Two hoses run up the outside of a robot arm and need a guide at the shoulder. They are 12 and 10 across and lie side by side, 12.6 between centres.

The seat is a flat strip on the side of the painted aluminium shoulder housing. Datum: the point midway between its two M5 threads, which are 56 apart, square to the hoses. Along the hoses the flat reaches 14 one way and 20 the other. The hoses' centreline must stand 35 off the flat.

The hoses slide through as the arm moves, and may tug with about 50 N in any direction. They are threaded in before their fittings go on. Indoors, 200 a year.

At 200 a year a mould isn't worth cutting for a part this small, so it is sintered in PA12. That needs no tool, and nylon is kind to sliding hoses.

The pair of hoses is 23.6 wide. A closed round eye of 28 leaves them 4.4 of play, and since they are threaded in first, it needs no opening. The eye's centre is 35 off the seat, with 5 mm of wall round it at the sides and the outer end, ample for 50 N. On square rims the hoses would chafe wherever the arm bends them, so each rim of the eye is rounded to a radius of 3, which leaves 18 of straight bore and 2 of flat face at the thinnest wall.

The foot is 6 thick and 70 long, with two 5.5 holes 56 apart. The body between them is 38 wide, so the screw heads stay clear of it by 4 and a key goes straight in. The clip is 24 deep along the hoses, which keeps the whole foot on the flat, 2 inside its nearer edge.

The part in build123d (millimetres):

```python
"""Shoulder clip."""

from collections import namedtuple
from math import radians, tan
from build123d import *

CLIP_W = 38
CLIP_T = 24
CLIP_RISE = 35
CLIP_EYE = 28
CLIP_RIM_R = 3
CLEAR = {3: 3.4, 4: 4.5, 5: 5.5, 6: 6.6, 8: 9, 10: 11, 12: 13.5, 14: 15.5, 16: 17.5, 20: 22}
Hole = namedtuple("Hole", "at along d depth tap thread sink ream blind", defaults=(0, 0, 0, False, False))


def revolved(profile, at=Plane.XY):
    """The solid that an (r, z) outline sweeps about the z axis of a plane."""
    return at * Solid.revolve(Face(Wire.make_polygon([(r, 0, z) for r, z in profile])), 360, Axis.Z)


def bores(holes):
    """The room that each hole takes, threads at their major diameter."""
    rooms = []
    for h in holes:
        r, mouth = h.d / 2, (h.tap or h.d) / 2
        side = [(h.sink / 2, -1), (h.sink / 2, 0), (mouth, h.sink / 2 - mouth)] if h.sink else [(mouth, -0.01)]
        if h.tap and h.blind:
            side += [(mouth, h.thread), (r, h.thread), (r, h.depth)]
        else:
            side += [(mouth, h.depth)]
        rooms.append(revolved([(0, side[0][1]), *side, (0, h.depth + h.blind * r * tan(radians(31)))], Plane(h.at, z_dir=h.along)))
    return rooms


CLIP_SCREW_PITCH = 56

with BuildPart() as piece:
    with BuildSketch():
        with Locations(((CLIP_RISE + CLIP_W / 2) / 2, 0)):
            RectangleRounded(CLIP_RISE + CLIP_W / 2, CLIP_W, 5)
        with Locations((3, 0)):
            Rectangle(6, CLIP_SCREW_PITCH + 14)
        with Locations((CLIP_RISE, 0)):
            Circle(CLIP_EYE / 2, mode=Mode.SUBTRACT)
    extrude(amount=CLIP_T / 2, both=True)
    add(bores([Hole((6, y * CLIP_SCREW_PITCH / 2, 0), (-1, 0, 0), CLEAR[5], 6) for y in (-1, 1)]), mode=Mode.SUBTRACT)
    fillet(piece.edges().filter_by(GeomType.CIRCLE).sort_by(SortBy.RADIUS)[-2:], CLIP_RIM_R)  # the eye's two rims, where the hoses bend

result = piece.part
```
